Dough reaches a rolling stand as a rolled-up sheet on a loose spindle. This part hangs under the stand and carries the spindle, which one person lifts in and out.

Datum: the middle of the stand's flat underside.

- The underside is 260 mm wide and 100 mm deep. It has two M8 threads, 80 mm to the left and right.
- From 33 mm behind the threads, a take-off plate covers the underside. In front, the stand's guard reaches 76 mm forward of the threads and down to 8 mm above the underside.
- Spindle axis: 105 mm in front of the threads and 145 mm below the underside.
- The spindle's ends are 20 mm across. They begin at shoulders 121 mm from the middle and are 17 mm long.
- The roll is up to 220 mm wide and 280 mm across. It must turn freely as the dough is drawn off upward, and mustn't jump out.
- Weight of roll and spindle: 150 N.
- Floury room, wiped daily; one a machine, 40 machines a year.

One folded U carries both ends of the spindle, so its two seats are cut in the same blank and line up. It is 4 mm stainless 304, laser-cut with two bends.

Inside it is 244 mm wide, which gives the spindle's shoulders 1 mm on each side. Each arm ends in an upward slot, 20.4 mm wide. The slot's rear horn rises 26 mm above the spindle's axis, so the dough, which pulls up and towards the stand, doesn't easily lift the roll out.

The front horns end level with the axis, so that a person can lift a full roll in and out. To pass front horns of 26 mm the spindle would have to rise 26 + 10 = 36 mm, which would bring its axis to √(55² + 109²) = 122 mm from the front edge of the stand's underside, 18 mm less than the roll's radius. Over the low horns the spindle rises only 10 mm and its axis stays √(55² + 135²) = 146 mm from that edge, so the roll passes with 6 mm to spare, there and at the guard.

The top is only 60 mm deep, and the arms slope forward from it, clear of the roll. Each arm brings 75 N x 105 mm = 7.9 N m of twist into the top, which gives 3 x 7,900 / (60 x 4²) = 25 MPa. Two 9 mm holes take the M8 screws.

The part in build123d (millimetres):

```python
"""Roll fork.

The origin lies on the axis of the stand's lower roller, 105 mm above the middle of the underside; +y (BACK) is the brief's front.
"""

from build123d import *

UP = (0, 0, 1)
DOWN = (0, 0, -1)
RIGHT = (1, 0, 0)
BACK = (0, 1, 0)
CUT = Mode.SUBTRACT
SIDES = (1, -1)
HOME = Location()
CLEARANCE = {3: 3.4, 4: 4.5, 5: 5.5, 6: 6.6, 8: 9, 10: 11, 12: 13.5, 16: 17.5}  # ISO 273, medium


def aim(point, way, x_dir=None):
    """The place at a point whose z looks along way; on a lying axis x points up."""
    return Location(Plane(point, x_dir or (UP if abs(Vector(way).Z) < 0.5 else RIGHT), way))


def copies(piece, *numbers):
    """Names of copies: copies("Pin", 3) gives 1 to 3, copies("Pin", 4, 6) gives 4 to 6."""
    return [f"{piece}-{n}" for n in range(numbers[0] if len(numbers) > 1 else 1, numbers[-1] + 1)]


class Screws:
    """A pattern of like screws: the way their heads face, and the points on which the heads bear, repeated in each of the frames."""
    patterns = []
    styles = {"cap": ("Cap screw", "ISO4762"), "button": ("Button screw", "ISO7380"), "hex": ("Hex bolt", "ISO4017"), "set": ("Set screw", "ISO4026")}

    def __init__(self, style, d, length, way, points, frames=(HOME,), body="frame"):
        self.style, self.d, self.length, self.body = style, d, length, body
        self.piece, self.standard = (f"{word} M{d}x{length}" for word in self.styles[style])
        self.local = [aim(point, way) for point in points]
        self.places = [frame * place for frame in frames for place in self.local]
        before = len(self.all_of(self.piece))
        self.names = copies(self.piece, before + 1, before + len(self.places))
        self.patterns.append(self)

    @classmethod
    def all_of(cls, piece):
        return [place for pattern in cls.patterns if pattern.piece == piece for place in pattern.places]


def across(axis, at):
    """The plane across an axis. Its coordinates are (y, z), (x, z) or (x, y)."""
    return {"x": Plane.YZ.offset(at), "y": Plane.XZ.offset(-at), "z": Plane.XY.offset(at)}[axis]


def outline_on(plane, outline):
    """A polygon; a third number at a corner is its radius."""
    with BuildSketch() as sketch:
        Polygon(*[corner[:2] for corner in outline], align=None)
        for radius in sorted({corner[2] for corner in outline if len(corner) > 2 and corner[2]}):
            corners = [Vector(corner[:2]) for corner in outline if corner[2:] == (radius,)]
            fillet([v for v in sketch.vertices() if any((Vector(v) - c).length < 1e-4 for c in corners)], radius)
    return plane * sketch.sketch


def prism(axis, start, end, outline, mode=Mode.ADD):
    extrude(outline_on(across(axis, start), outline), amount=end - start, dir={"x": RIGHT, "y": BACK, "z": UP}[axis], mode=mode)


def sunk(places, d, depth, above=0):
    with Locations(*[place * Pos(0, 0, (above - depth) / 2) for place in places]):
        Cylinder(d / 2, depth + above, mode=CUT)


def clear(*patterns, frame=HOME):
    """Clearance holes for screw patterns; frame is the piece's place among them."""
    for screws in patterns:
        sunk([frame.inverse() * place for place in screws.local], CLEARANCE[screws.d], screws.length)


def strip(line, t, radius=None):
    """The section of a folded strip, t thick to the left of a line; its inside radius is t unless one is given."""
    radius = radius or t
    points = [Vector(point) for point in line]
    ways = [(b - a).normalized() for a, b in zip(points, points[1:])]
    face, back = [], []
    for point, before, after in zip(points, [ways[0], *ways], [*ways, ways[-1]]):
        turn = before.cross(after).Z
        other = point + Vector(UP).cross(before + after) * (t / (1 + before.dot(after)))
        radii = (0, 0) if abs(turn) < 1e-6 else (radius + t, radius) if turn > 0 else (radius, radius + t)
        face.append((point.X, point.Y, radii[0]))
        back.append((other.X, other.Y, radii[1]))
    return face + back[::-1]


def folded(axis, start, end, line, t, radius=None):
    prism(axis, start, end, strip(line, t, radius))


ROLLER_Z_LOW = 1275
STANDS = [Pos(0, y, ROLLER_Z_LOW) for y in (1190, 800)]
CHEEK_IN = 130
CHEEK_LOW = -105
FORK_SCREWS = Screws("hex", 8, 16, DOWN, [(side * 80, 0, CHEEK_LOW - 4) for side in SIDES], STANDS[:1])
ROLL_CENTRE = (105, -250)  # y and z of the spindle's axis

(y, z), half = ROLL_CENTRE, CHEEK_IN - 4
with BuildPart() as fork:
    folded("y", -30, y + 26, [(half, z - 28), (half, CHEEK_LOW), (-half, CHEEK_LOW), (-half, z - 28)], 4)
    prism("x", -half, half, [(30, CHEEK_LOW + 1), (30, CHEEK_LOW - 30, 10), (y - 26, z + 26, 6), (y - 10.2, z + 26, 3), (y - 10.2, z - 10, 10), (y + 10.2, z - 10, 10), (y + 10.2, z + 26, 3), (y + 30, z + 26), (y + 30, CHEEK_LOW + 1)], CUT)
    prism("x", -half, half, [(-31, CHEEK_LOW - 45), (-31, z - 30), (y - 24, z - 30)], CUT)
    prism("x", -half, half, [(y, z), (y + 30, z), (y + 30, z + 30), (y, z + 30)], CUT)  # the front horns end level with the axis, so that a full roll passes the stand
    clear(FORK_SCREWS)

result = fork.part
```
